Between a robot's last joint and its tool housing sits a ring that lets the housing be fitted and removed as one unit.

Datum: the joint's contact face, z toward the joint, angles from the joint's locating screw.
- Joint side: a plate 68.85 mm across and 5 mm thick. Ten M3 × 12 screws with 0.5 mm washers, heads toward the joint, stand in the ring on a 59 mm circle from 11°. The radial M3 locating screw is at z = 2.5. A seal band starts at z = 4.
- Tool side: a housing 74 mm across with a 52 mm bore. Ten M3 threads, 5.75 mm deep, on a 60 mm circle from 29°. Nothing may stand above z = 0 there.
- The coupling screws must not touch the tool housing.
- Wires and a 24 mm disc need a 40 mm opening.
- Load: 36 N m about the axis; 10 kg, 77 mm below the datum.
- It must conduct earth. Dust, spatter; 1,000 a year.

Two sets of ten screws have to share one narrow ring, so they stand on nearly the same circle, 18° apart. The flush heads then lie between the coupling screws.

The thickness comes from the coupling screws. Under the plate and washer, 12 − 5 − 0.5 = 6.5 mm remains, so a 7 mm body gives them full thread and keeps their tips 0.5 mm off the tool housing. The same 7 mm leaves the countersunk M3 × 12 their 5 mm in the housing.

On the joint side a 69 mm recess, 4 mm deep, centres the plate, with a 3.2 mm notch for the locating screw. On the other side a 1.5 mm spigot of 51.96 mm centres the ring in the 52 mm bore. The opening is 46 mm.

It is turned from 6061-T6, which gives both centring diameters a common axis, then milled and drilled. Black anodising protects the outside, and the contact faces are masked to carry earth.

The part in build123d (millimetres):

```python
"""Adapter ring."""

import math
from dataclasses import dataclass
from build123d import *

PITCH = {2: 0.4, 2.5: 0.45, 3: 0.5, 4: 0.7, 5: 0.8, 6: 1, 8: 1.25, 10: 1.5}
CORE = {2: 1.6, 2.5: 2.05, 3: 2.5, 4: 3.3, 5: 4.2, 6: 5, 8: 6.8, 10: 8.5}
CLEAR = {2: 2.4, 2.5: 2.9, 3: 3.4, 4: 4.5, 5: 5.5, 6: 6.6, 8: 9, 10: 11}
WASHER = {3: (6, 0.5), 4: (8, 0.8), 5: (12, 1.2)}  # hardened, captive under a hexagon head: across, thick
COUNTERSINK = {2: 4.6, 3: 6.8}  # for ISO 10642
DRILL_POINT = 140
SLIP = 0.04  # off the diameter of a pilot
LEAD_IN = 0.5


@dataclass(frozen=True)
class Holes:
    """Like holes that enter a face at height z, going down, or up where way is 1."""
    size: float
    spots: tuple
    z: float
    depth: float
    way: int = -1


def polar(radius, angle):
    return radius * math.cos(math.radians(angle)), radius * math.sin(math.radians(angle))


def bolt_circle(d, count, first=0):
    return tuple(polar(d / 2, first + k * 360 / count) for k in range(count))


def thread_for(size, engaged):
    """The thread runs on past the screw's tip."""
    return engaged + 1.5 * PITCH[size]


@dataclass(frozen=True)
class Coupling:
    """The faces meet on z = 0. Hexagon screws stand in the side face below; the keyhole plate lies above, inside the lip."""
    name: str
    d: float
    spigot: float
    circle: float
    count: int
    first: float  # the first screw, from the locating screw on +x
    twist: float
    screw: int
    screw_length: int
    torque: float  # N m on each screw
    eye: float  # passes the hexagon head and its washer
    plate: float
    groove: float  # for the spanner
    neck: float

    lip = property(lambda c: c.plate - 1)
    band = property(lambda c: c.groove + 2)
    slot = property(lambda c: CLEAR[c.screw])
    spots = property(lambda c: bolt_circle(c.circle, c.count, c.first))
    threads = property(lambda c: Holes(c.screw, c.spots, 0, thread_for(c.screw, c.screw_length - c.plate - WASHER[c.screw][1])))


WRIST_COUPLING = Coupling("Wrist", d=74, spigot=69, circle=59, count=10, first=11, twist=10, screw=3, screw_length=12, torque=1.3, eye=7, plate=5, groove=4, neck=50)
LOCK_NOTCH = 3.2
ADAPTER, ADAPTER_BORE, ADAPTER_SPIGOT, ADAPTER_SCREW, ADAPTER_SCREW_LENGTH = 7, 46, 1.5, 3, 12
TOOL_ROOM = 52
ADAPTER_THREADS = Holes(ADAPTER_SCREW, bolt_circle(60, WRIST_COUPLING.count, WRIST_COUPLING.first + 180 / WRIST_COUPLING.count), -ADAPTER, thread_for(ADAPTER_SCREW, ADAPTER_SCREW_LENGTH - ADAPTER))
UP = (Align.CENTER, Align.CENTER, Align.MIN)
DOWN = (Align.CENTER, Align.CENTER, Align.MAX)


def eased(corners):
    """An outline's corners (a, b) or (a, b, ease), ease a chamfer or, if negative, a radius.
    Gives points (a, b, radius): where the radius isn't 0 an arc leads to the point, positive for a left turn."""
    points = []
    for before, corner, after in zip([corners[-1], *corners], corners, [*corners[1:], corners[0]]):
        ease = corner[2] if len(corner) > 2 else 0
        if not ease:
            points.append((*corner[:2], 0))
            continue
        here = Vector(*corner[:2])
        come, go = (here - Vector(*before[:2])).normalized(), (Vector(*after[:2]) - here).normalized()
        turn = math.atan2(come.cross(go).Z, come.dot(go))
        reach = ease if ease > 0 else -ease * math.tan(abs(turn) / 2)
        start, end = here - come * reach, here + go * reach
        points += [(start.X, start.Y, 0), (end.X, end.Y, 0 if ease > 0 else math.copysign(ease, turn))]
    return points


def outline(corners, plane=Plane.XY):
    points = eased(corners)
    with BuildSketch(plane) as sketch:
        with BuildLine():
            for start, end in zip([points[-1], *points], points):
                if end[2]:
                    RadiusArc(start[:2], end[:2], -end[2])
                elif math.dist(start[:2], end[:2]) > 1e-6:
                    Line(start[:2], end[:2])
        make_face()
    return sketch.sketch


def turned(profile):
    """The solid that a profile of (radius, z) corners gives about z."""
    with BuildPart() as solid:
        revolve(outline(profile, Plane.XZ), Axis.Z)
    return solid.part


def drilled_depth(size, depth):
    """To the tip of the tap drill."""
    return depth + 1.6 * PITCH[size] + CORE[size] / 2 / math.tan(math.radians(DRILL_POINT / 2))


def tap(holes, plane=Plane.XY):
    """Cuts blind threads, each with the end of its drilled hole."""
    r, core, end = holes.size / 2, CORE[holes.size] / 2, holes.depth + 1.6 * PITCH[holes.size]
    steps = [(0, 0), (r, 0), (r, holes.depth), (core, holes.depth), (core, end), (0, drilled_depth(holes.size, holes.depth))]
    hole = turned([(radius, holes.z + holes.way * depth) for radius, depth in steps])
    add([plane.location * Pos(x, y) * hole for x, y in holes.spots], mode=Mode.SUBTRACT)


def drill(d, spots, z0, z1, plane=Plane.XY):
    with Locations(*[plane.location * Pos(x, y, (z0 + z1) / 2) for x, y in spots]):
        Cylinder(d / 2, abs(z1 - z0), mode=Mode.SUBTRACT)


def recess_profile(c):
    r = c.spigot / 2
    return [(0, 0), (r, 0), (r, c.lip - LEAD_IN), (r + 2 * LEAD_IN, c.lip + LEAD_IN), (0, c.lip + LEAD_IN)]


def cut_side_face(c, plane, blind=True):
    """The half of a coupling that carries the screws: recess, notch for the locating screw, threads."""
    add(plane.location * turned(recess_profile(c)), mode=Mode.SUBTRACT)
    with Locations(plane.location * Pos(c.d / 2, 0)):
        Box(c.d - c.spigot + 2, LOCK_NOTCH, c.plate, align=UP, mode=Mode.SUBTRACT)
    if blind:
        tap(c.threads, plane)
    else:
        drill(c.screw, c.spots, -2 * c.screw_length, 0, plane)


def adapter_profile():
    c, spigot = WRIST_COUPLING, (TOOL_ROOM - SLIP) / 2
    return [(ADAPTER_BORE / 2, -ADAPTER - ADAPTER_SPIGOT, 0.3), (spigot, -ADAPTER - ADAPTER_SPIGOT, 0.3), (spigot, -ADAPTER), (c.d / 2, -ADAPTER, 0.3), (c.d / 2, c.lip, 0.3),
            (c.spigot / 2, c.lip, LEAD_IN), (c.spigot / 2, 0), (ADAPTER_BORE / 2, 0, LEAD_IN)]


with BuildPart() as part:
    revolve(outline(adapter_profile(), Plane.XZ), Axis.Z)
    cut_side_face(WRIST_COUPLING, Plane.XY, blind=False)
    drill(CLEAR[ADAPTER_SCREW], ADAPTER_THREADS.spots, -ADAPTER, 0)
    with Locations(*ADAPTER_THREADS.spots):
        Cone(0, COUNTERSINK[ADAPTER_SCREW] / 2, COUNTERSINK[ADAPTER_SCREW] / 2, align=DOWN, mode=Mode.SUBTRACT)

result = part.part
```
